Each flank of the robot's base has a half-round vent with a raised rim in two halves. This is the right half, seen from outside. The datum is the vent's centre on the flank's outer face, 385 above the floor; the flank leans in 1.2 degrees.
- The shell's opening has a radius of 160, and its top edge is 7 above the datum. That edge is rounded at 11, so the flat face ends 4 below the datum. The rim is fixed to the shell's face.
- The halves meet below the centre with a 1 mm gap.
- An upright metal wall stands 6 behind the datum. It has an M5 thread 60 to the right and 128 below. The screw there also holds the shell's upper edge.
- The upper body starts 15 above the datum, 11 further in, and leans in 10 degrees. A panel on it stands 22 proud and starts 43 above the datum at the body. Its lower end slopes up to 48 at the outer face, but that edge is rounded at 7, so the flat face starts at 54. The rim should run up to it, flush, and close the slot between base and body.

Public area, indoors. 120 a year.

A flared lip with a hollow back, a screw foot and a post cannot be drawn off a simple tool, and 120 a year do not call for a complex one. I print it in PA12 powder, then fill and paint it.

The section starts at radius 150, covers the shell's cut edge at 160 and flares out to 200, where it thins to about 1.3 mm. The lip stands 19 high at radius 167 to 173. Behind it the section is hollowed, which saves powder and leaves a bonding land 17 wide on the shell, outside the hollow. Near the top the panel's plane cuts the lip too, down to 14 at the datum. A hollow 13 high would leave a skin under 1 there, and none at all 5 above the datum. So the hollow's tip is 10 high and the hollow ends at the datum, where the skin is still nearly 4. Above that the section is solid.

The shell's rounded top edge falls away behind the rim, from 4 below the datum to 11 deep at the top, and a straight back would hang free over it. So from the datum up the back is filled out to that rounding, from radius 160 to 200. The fill stops 5 deep, where it is 1.4 thick, because a feather edge would break off. Adhesive fills what is left: a gap of up to 0.7 just below the datum, and a groove 1.5 deep behind the fill.

Above the shell the rim turns into a post that fills the slot. Its outer face is cut on the panel's plane, 22 off the body, so the two lie flush. The panel's lower end slopes up and its edge is rounded, so a level top at 40 would leave a gap of 14 at the outer face. So the post's top slopes with the panel's end, from 40 at the back to 45 at the outer face. That leaves a joint of 3, which opens to a groove 9 wide at the face, where the panel's edge rounds off. Its inner side stays 1.5 clear of the body.

A tab reaches in to the M5 thread, with a round foot standing on the wall. The hole is 7, for 1 mm of play all round, and the screw head sits in a 13 mm counterbore on a 4 mm floor.

CAD program (build123d, mm):

```python
"""Vent rim B."""

import functools
import math
from build123d import *

LOW = (Align.CENTER, Align.CENTER, Align.MIN)
SIDES = (1, -1)
BOND = 0.1  # bond line


def sin(degrees):
    return math.sin(math.radians(degrees))


def cos(degrees):
    return math.cos(math.radians(degrees))


SKIRT_Z = 60
CROWN_Z = 392  # top of the base's shell
BASE_X = 365
BASE_DRAFT = 1.2
BASE_EDGE = 11  # rounding of the shell's top edge
SEAM = 0.5  # half the gap between the rim's halves
VENT_Z, VENT_TOP = 385, 425  # centre of the half-round side vent, and its top
VENT_R = 150
VENT_CUT_R = 160  # the shell's opening
LIP_R = 167
LIP_W = 6
LIP_H = 19
FLARE_R = 200
FILL_DEEP = 5  # behind the rim, over the shell's rounded edge: deeper, it would end in a feather edge
TAB_ANGLE, TAB_W, TAB_H = 25, 36, 20
TAB_R, TAB_FLOOR, TAB_HOLE, TAB_SEAT_D = VENT_R + 1 - TAB_H / 2, 4, 7, 13  # the screw in a tab has 1 of play all round
BODY_Z = 400
BODY_X = 347
FLANK_LEAN = 10
PANEL_H = 22
PANEL_FROM, PANEL_FOOT_DRAFT = 28, 4  # the panel's lower end, up the body's flank
PANEL_JOINT = 3  # between the post and the panel
BASE_FLANK = Plane((BASE_X, 0, SKIRT_Z), (0, 1, 0), (cos(BASE_DRAFT), 0, sin(BASE_DRAFT)))
FLANK = Plane((BODY_X, 0, BODY_Z), (0, 1, 0), (cos(FLANK_LEAN), 0, sin(FLANK_LEAN)))
VENT_AT = BASE_FLANK.location * Pos(0, VENT_Z - SKIRT_Z)
GUARD_X = 352
TAB_SCREWS = [(-side * TAB_R * sin(TAB_ANGLE), VENT_Z - TAB_R * cos(TAB_ANGLE)) for side in SIDES]
GUARD_AT = Plane((GUARD_X, 0, 0), (0, 1, 0), (1, 0, 0)).location


@functools.cache
def make_vent_rim_a():
    """Half the flared rim of a side vent, bonded to the base's flank. The origin is the vent's centre on that flank."""
    # A forming tool could not leave the lip, so the rim is a piece of its own
    rise = VENT_TOP - VENT_Z
    local = VENT_AT.inverse()
    with BuildPart() as rim:
        with BuildSketch(Plane.XZ) as section:
            with BuildLine():
                Polyline((-FLARE_R, 1.4), (-FLARE_R, BOND), (-VENT_R, BOND), (-VENT_R, 4), (-LIP_R, LIP_H), (-LIP_R - LIP_W, LIP_H))
                RadiusArc((-LIP_R - LIP_W, LIP_H), (-FLARE_R, 1.4), 70)
            make_face()
            fillet(section.vertices().group_by(Axis.Y)[-1], 4)
        revolve(section.sketch, Axis.Z, 90)
        with BuildSketch(Plane.XZ) as hollow:  # behind the lip, up to the datum
            Polygon((-LIP_R - 16, BOND), (-LIP_R + 9, BOND), (-LIP_R - 2, LIP_H - 9), align=None)
        revolve(hollow.sketch, Axis.Z, 90, mode=Mode.SUBTRACT)
        extrude(section.sketch, CROWN_Z - VENT_Z, dir=(0, 1, 0))
        round_y = (CROWN_Z - BASE_EDGE - VENT_AT.position.Z + BASE_EDGE * sin(BASE_DRAFT)) / cos(BASE_DRAFT)  # centre of the shell's rounding
        with BuildSketch(Plane.YZ.offset(-FLARE_R)) as fill:  # the back follows that rounding
            with Locations((0, BOND)):
                Rectangle(CROWN_Z - VENT_Z, FILL_DEEP, align=(Align.MIN, Align.MAX))
            with Locations((round_y, -BASE_EDGE)):
                Circle(BASE_EDGE + BOND, mode=Mode.SUBTRACT)
        extrude(fill.sketch, FLARE_R - VENT_CUT_R, dir=(1, 0, 0))
        with BuildSketch(Plane.XZ.offset(VENT_Z - CROWN_Z)) as post:  # the post that closes the slot
            Polygon((-LIP_R - LIP_W, -20), (-VENT_R, -20), (-VENT_R, 4), (-LIP_R, LIP_H), (-LIP_R - LIP_W, LIP_H), align=None)
        extrude(post.sketch, VENT_TOP - CROWN_Z + 10, dir=(0, 1, 0))  # over-long: its top is cut to the panel's slope
        with BuildSketch(Plane.XZ.offset(VENT_Z - CROWN_Z + 2)) as neck:
            Polygon((-LIP_R - LIP_W, BOND), (-VENT_R, BOND), (-VENT_R, 4), (-LIP_R, LIP_H - 3), (-LIP_R - LIP_W, LIP_H - 3), align=None)
        extrude(neck.sketch, 4, dir=(0, 1, 0))
        with Locations(Rot(0, 0, -TAB_ANGLE) * Pos(0, -TAB_R, BOND)):
            Box(TAB_W, TAB_H + 2, 3, align=LOW)
        on_guard = local * GUARD_AT * Pos(*TAB_SCREWS[0])
        with Locations(on_guard):  # the tab's foot is screwed to the upright metal wall
            Cylinder(TAB_H / 2, 10, align=LOW)
        with Locations(on_guard * Pos(0, 0, TAB_H)):
            CounterBoreHole(TAB_HOLE / 2, TAB_SEAT_D / 2, TAB_H - TAB_FLOOR, TAB_H)
        split(bisect_by=Plane(local * FLANK.offset(PANEL_H).location), keep=Keep.BOTTOM)  # flush with the side panel
        panel_end = Plane((0, PANEL_FROM - PANEL_JOINT, 0), z_dir=(0, cos(PANEL_FOOT_DRAFT), -sin(PANEL_FOOT_DRAFT)))
        split(bisect_by=Plane(local * FLANK.location * panel_end.location), keep=Keep.BOTTOM)  # parallel to the panel's lower end
        with Locations(local * FLANK.offset(1.5).location * Pos(0, -10)):
            Box(2 * FLARE_R, 2 * rise, 30, align=(Align.CENTER, Align.MIN, Align.MAX), mode=Mode.SUBTRACT)
        split(bisect_by=Plane.YZ.offset(-SEAM), keep=Keep.BOTTOM)
        with Locations(Location((-LIP_R - LIP_W, rise - 20, -2), (0, 90, 0))):
            Cylinder(2.5, 10, mode=Mode.SUBTRACT)
    return rim.part


with BuildPart() as rim:
    add(mirror(make_vent_rim_a(), Plane.YZ, mode=Mode.PRIVATE))

result = rim.part
```
